- Guides the ram of a press drive where it leaves the front block.
- Ram: hard-chromed steel, 49.96 mm across, sliding 450 mm at up to 200 mm/s. It doesn't turn.
- Side load is light: tools loaded off centre have a guide of their own.
- Seat: a 60 mm bore in a steel block, with a shoulder at its front end as the datum; 135 mm of room behind the shoulder, the rearmost 15 mm of it bored to 61.
- Grease arrives through one 5 mm hole in the seat, 47 mm behind the shoulder, and must reach the ram all round however the bush is turned.
- A wiper in front keeps out most dust; some oil mist.
- 200 a year.

Chromed steel sliding on grease suits phosphor bronze. I use the full length of the 60 mm seat: 120 mm, or 2.4 times the ram's diameter, which guides it well against tilting.

The bush is pressed in, 60.08 mm in a 60 mm bore, so it needs no other fastening. Pressing closes its bore by about as much. I therefore turn the bore to 50.10; it ends near 50.02 and leaves 0.06 mm on the ram. Bore and outside are turned in one chucking, so the wall is even.

For the grease there is a groove 6 mm wide and 1 mm deep round the outside, centred 47 mm from the front end, and one like it in the bore. Two 4 mm holes join them. The outer groove meets the block's feed hole at any angle, so the bush needs no aligning when it is pressed. Chamfers of 0.8 mm at both ends lead it into the seat and the ram into it.

CAD program (FreeCAD, mm):

```python
"""Guide bush, along Z: its rear end is at Z = 0, and its front end, which meets the seat's shoulder, at Z = 120.

BUSH_END (the shoulder) and NIPPLE_Z (the grease hole) are measured forward from a face of the block that lies at Z = 20.
"""

import FreeCAD as App
import Part
from FreeCAD import Vector

LEAD_IN = 0.8  # chamfer on seats, spigots and bores
PRESS = 0.08  # interference of the guide bush; its bore closes by as much
BUSH_D = 60
BUSH_L = 120
BUSH_END = 100
NIPPLE_Z = 53
GREASE_D, GREASE_W, GREASE_DEPTH = 4, 6, 1
RAM_D = 50


def contour(start, *steps, way=1):
    """Corners (r, z) of a stepped round. A step: diameter, the z it runs to, chamfers at its start and end."""
    points, z = [], start
    for d, to, first, last in ((*step, 0, 0)[:4] for step in steps):
        r = d / 2
        points += [(r - way * first, z), (r, z + first)] if first else [(r, z)]
        points += [(r, to - last), (r - way * last, to)] if last else [(r, to)]
        z = to
    return points


def bore(start, *steps):
    return contour(start, *steps, way=-1)


def section(outside, inside):
    """Half section of a turned piece, to be revolved about Z."""
    points = [Vector(r, 0, z) for r, z in [*outside, *reversed(inside)]]
    return Part.Face(Part.makePolygon([*points, points[0]]))


BUSH_GROOVE = NIPPLE_Z - (BUSH_END - BUSH_L) - GREASE_W / 2
BUSH_OUTSIDE = contour(0, (BUSH_D + PRESS, BUSH_GROOVE, LEAD_IN), (BUSH_D - 2 * GREASE_DEPTH, BUSH_GROOVE + GREASE_W), (BUSH_D + PRESS, BUSH_L, 0, LEAD_IN))
BUSH_BORE = RAM_D + 0.1  # as turned: pressed in, it leaves 0.06 on the chromed ram
BUSH_INSIDE = bore(0, (BUSH_BORE, BUSH_GROOVE, LEAD_IN), (RAM_D + 2 * GREASE_DEPTH, BUSH_GROOVE + GREASE_W), (BUSH_BORE, BUSH_L, 0, LEAD_IN))

bush = section(BUSH_OUTSIDE, BUSH_INSIDE).revolve(Vector(0, 0, 0), Vector(0, 0, 1), 360)
grease_hole = Part.makeCylinder(GREASE_D / 2, BUSH_D, Vector(-BUSH_D / 2, 0, BUSH_GROOVE + GREASE_W / 2), Vector(1, 0, 0))

result = bush.cut(grease_hole)
Part.show(result)
```
